Design the rocker of a wafer lift. A ramp pushes a roller 4.8 mm toward the base plate; at the other end a ring must move 6 mm away from it.

Origin: middle of the pivot axis; x toward the roller, y along the axis, z toward the plate.

- Pivot block: x = -4 to 12. Bushes for 3 mm pins end at y = ±31.4.
- Ring: 64 mm across, centred at x = -45. Two polymer rollers on 2 mm pins push it at z = 0, between 29.4 and 32.4 mm either side of the middle.
- Cam follower: axis at x = 36, z = 1.5, seated at y = 37.5. Its M3 stud is 6 mm long, with a 2.4 mm nut.
- Ramp: begins at y = 38.1.
- Plate: at z = 3.5, pocketed to 10.5 where x is over -11 and y over 29.5.

It swings 7.7°. If the ring jams, it takes 133 N and the follower 166 N. Clean room, no oil. Quantity: 300 a year.

The arms set the lift: 45 mm to the ring and 36 mm to the follower turn 4.8 mm into 4.8 x 45/36 = 6 mm.

The lever is a flat frame, 6 mm thick, milled from 6061 and hard anodised. Its fork is 65 mm wide inside, 0.5 mm clear of the ring on each side. A 7 mm crossbar ties the arms together, 1 mm from both the ring and the pivot block.

Only one side carries on to the follower. The other ends in a 3 mm radius about the pivot, so it keeps 0.5 mm from the plate at every angle.

The worst section is the 6 x 6 mm arm at its 3 mm pivot hole. In a jam it sees 166 N x 36 mm / 31.5 mm³ = 190 MPa, below the roughly 275 MPa at which 6061-T6 yields.

At the follower the arm is thinned to 3.5 mm, so that the 6 mm stud still fills its nut. The pins are pressed into the arms and turn or carry rollers in polymer, which needs no oil.

CAD program (CadQuery, mm):

```python
"""Lift lever. Its origin is the middle of its pivot."""

import math

import cadquery as cq

PRESS = 0.02
DOWEL_D = 2
RING_D = 64
PIVOT_X, PIVOT_D, FORK_Y, LEVER_T, LEVER_BAR = 45, 3, (31.5, 37.5), 6, (-12, -5)
FORK_MOUTH = RING_D + 1
ROLLER_STUD_D = 3
ROLLER_SEAT_L = 3.5
ROLLER_AT = (36, 1.5)
ROLLER_Y = FORK_Y[1]


def both(width, middle=0):
    return middle - width / 2, middle + width / 2


def block(x, y, z):
    return cq.Workplane("XY", origin=(x[0], y[0], z[0])).box(
        x[1] - x[0], y[1] - y[0], z[1] - z[0], centered=False
    )


def pocket(x, y, z, radius):
    return block(x, y, z).edges("|Z").fillet(radius)


def boss(at, d, length):
    """A cylinder that starts at a point and runs along +y."""
    return cq.Workplane("XZ", origin=at).circle(d / 2).extrude(-length)


inner, outer = FORK_Y
roller_arm = (
    cq.Workplane("XZ")
    .center(ROLLER_AT[0] / 2, ROLLER_AT[1] / 2)
    .slot2D(math.hypot(*ROLLER_AT) + LEVER_T, LEVER_T, math.degrees(math.atan2(ROLLER_AT[1], ROLLER_AT[0])))
    .extrude(outer, both=True)
)
lever = (
    cq.Workplane("XZ")
    .center(-PIVOT_X / 2, 0)
    .slot2D(PIVOT_X + LEVER_T, LEVER_T)
    .extrude(outer, both=True)
    .union(roller_arm)
    .cut(pocket((-2 * PIVOT_X, LEVER_BAR[0]), both(FORK_MOUTH), both(2 * LEVER_T), 12))
    .cut(pocket((LEVER_BAR[1], PIVOT_X), (-inner, inner), both(2 * LEVER_T), 2))
    .cut(block((0, PIVOT_X), (-outer, 0), both(2 * LEVER_T)))
    .union(boss((0, -outer, 0), LEVER_T, outer - inner))  # the short arm ends round about the pivot, to swing clear of the plate
    .cut(pocket((ROLLER_AT[0] - 6.5, PIVOT_X), (0, ROLLER_Y - ROLLER_SEAT_L), both(2 * LEVER_T), 2))  # room for the roller's nut
    .cut(boss((ROLLER_AT[0], 0, ROLLER_AT[1]), ROLLER_STUD_D, ROLLER_Y))
    .cut(boss((-PIVOT_X, -outer, 0), DOWEL_D - PRESS, 2 * outer))
    .cut(boss((0, -outer, 0), PIVOT_D - PRESS, 2 * outer))
)

result = lever
```
